Compound gear, third of four steps in a servo's reduction. It turns freely on a fixed 2.0 hardened pin. Datum: its lower face, z = 0; mm.
- Drives a 26-tooth wheel, module 0.6, 22.5°, shifted in 0.2 module, 10.8 away, z = 0 to 5.5.
- Driven by a 10-tooth pinion, module 0.5, 22.5°, shifted out 0.2 module, 9.0 away, z = 4.25 to 9.05. Ratio 2.6.
- Backlash 0.05 in both meshes.
- Below z = 4.25, the driving gear has a hub 9.8 across.
- The driven gear's neck, 7.1 across, stands above z = 5.5.
- Thrust faces: a 3.6 hub at z = -0.05 and a 4.2 flange at z = 9.1.
- Torque at stall 0.21 N m; about 450 rpm; greased, up to 60 °C.
- Needed: 20,000 a year.

Stall puts 0.21 / 0.003 = 70 N on the pinion's teeth and 0.21 / 0.0065 = 32 N on the wheel's. Both rows fit one PA6-GF30 moulding, which also keeps them in line.

The 10-tooth pinion runs from z = 0 to 5.85, the full width of its mate and 0.35 more, so the wheel above clears the driven teeth. It is shifted out 0.2 module to thicken its roots, and 1.4 of wall is left round the bore. At 7.4 across it also passes the 9.8 hub next to it. The 26-tooth wheel takes the remaining 3.2 of height.

A ring 0.8 deep is cored from the top face to thin the wheel, leaving a 5.2 hub to run on the flange. The bore is reamed to 2.02, with a lead-in at each end. The mould is gated on the axis so that the teeth shrink round.

The part in CadQuery (millimetres):

```python
"""Third gear."""

import math
import cadquery as cq

INSIDE_R = 0.4  # inside corners of the mouldings
MESH_3 = (0.5, 10, 26, 22.5, 0.2, 0.05)
MESH_4 = (0.6, 10, 26, 22.5, 0.2, 0.05)
TIP_CLEARANCE = 0.1
PINION_THINNING = 0.06  # modules that come off each pinion's teeth; the wheel gives the rest of the backlash
ROOT_ROUND = 0.45  # modules of each gap's depth that are one round arc
GEAR_1_FACE, GEAR_2_FACE, OUTPUT_FACE, GEAR_3_FACE = 1.3, 1.9, 5.5, 3.2  # the four wheels, from the lowest up
GEAR_GAP = 0.35  # between teeth that pass over each other; the hubs stop each gear well before it is used up
Z_GEAR_1 = 23.3
Z_GEAR_2 = Z_GEAR_1 + GEAR_1_FACE + GEAR_GAP
Z_GEAR_3 = Z_OUTPUT = Z_GEAR_2 + GEAR_2_FACE + GEAR_GAP
Z_GEAR_TOP = Z_OUTPUT + OUTPUT_FACE + GEAR_GAP + GEAR_3_FACE  # upper face of the second and third gear
RUNNING_PLAY, BORE_LEAD_IN = 0.02, 0.25  # reamed bores of the gears on their pins
WEB_D, WEB_HUB_D, WEB_DEPTH = 8.8, 5.2, 0.8  # cored face of the third gear
CENTRE_PIN_D = 2.0
GEAR_3_H = Z_GEAR_TOP - Z_GEAR_3


def polar(radius, degrees):
    return radius * math.cos(math.radians(degrees)), radius * math.sin(math.radians(degrees))


def tip_radius(module, count, shift):
    return module * (count / 2 + 1 + shift)


def spur(module, count, angle, shift, thinning, tooth_at):
    """An involute spur gear with round roots, the middle of one tooth at that angle."""
    pressure, pitch = math.radians(angle), 360 / count
    base = module * count / 2 * math.cos(pressure)
    tip = tip_radius(module, count, shift)
    root = tip_radius(module, count, shift) - 2 * module - TIP_CLEARANCE
    foot = max(base, root + ROOT_ROUND * module)

    def flank(radius, middle, side):
        roll = math.acos(base / radius)
        half = (math.pi / 2 + 2 * shift * math.tan(pressure) - thinning) / count + math.tan(pressure) - pressure - math.tan(roll) + roll
        return polar(radius, middle + side * math.degrees(half))

    gear = cq.Workplane("XY").moveTo(*flank(foot, tooth_at, -1))
    for middle in (tooth_at + k * pitch for k in range(count)):
        gear = (
            gear.threePointArc(flank((foot + tip) / 2, middle, -1), flank(tip, middle, -1))
            .threePointArc(polar(tip, middle), flank(tip, middle, 1))
            .threePointArc(flank((foot + tip) / 2, middle, 1), flank(foot, middle, 1))
            .threePointArc(polar(root, middle + pitch / 2), flank(foot, middle + pitch, -1))
        )
    return gear.close()


def pinion(mesh, mate_at):
    """The small gear of a mesh, a tooth toward its mate."""
    module, count, _, angle, shift, _ = mesh
    return spur(module, count, angle, shift, PINION_THINNING, mate_at)


def wheel(mesh, mate_at):
    """The large gear of a mesh, a gap toward its mate."""
    module, _, count, angle, shift, backlash = mesh
    return spur(module, count, angle, -shift, backlash / module - PINION_THINNING, mate_at + 180 / count)


def gear_bore(pin, low, high):
    """The running bore of a compound gear between two heights, with a lead-in at both ends."""
    radius = (pin + RUNNING_PLAY) / 2
    return (
        cq.Workplane("XZ")
        .polyline([(0, low), (radius + BORE_LEAD_IN, low), (radius, low + BORE_LEAD_IN), (radius, high - BORE_LEAD_IN), (radius + BORE_LEAD_IN, high), (0, high)])
        .close()
        .revolve(360, (0, 0), (0, 1))
    )


web = cq.Workplane("XY").workplane(offset=GEAR_3_H).circle(WEB_D / 2).circle(WEB_HUB_D / 2).extrude(-WEB_DEPTH)

gear = (
    pinion(MESH_4, 180)
    .extrude(GEAR_3_H - GEAR_3_FACE)
    .union(wheel(MESH_3, 0).extrude(GEAR_3_FACE).translate((0, 0, GEAR_3_H - GEAR_3_FACE)))
    .cut(web)
)
gear = (
    gear.edges("%CIRCLE")
    .filter(lambda e: abs(e.Center().z - (GEAR_3_H - WEB_DEPTH)) < 0.01)
    .fillet(INSIDE_R)
    .cut(gear_bore(CENTRE_PIN_D, 0, GEAR_3_H))
)

result = gear
```
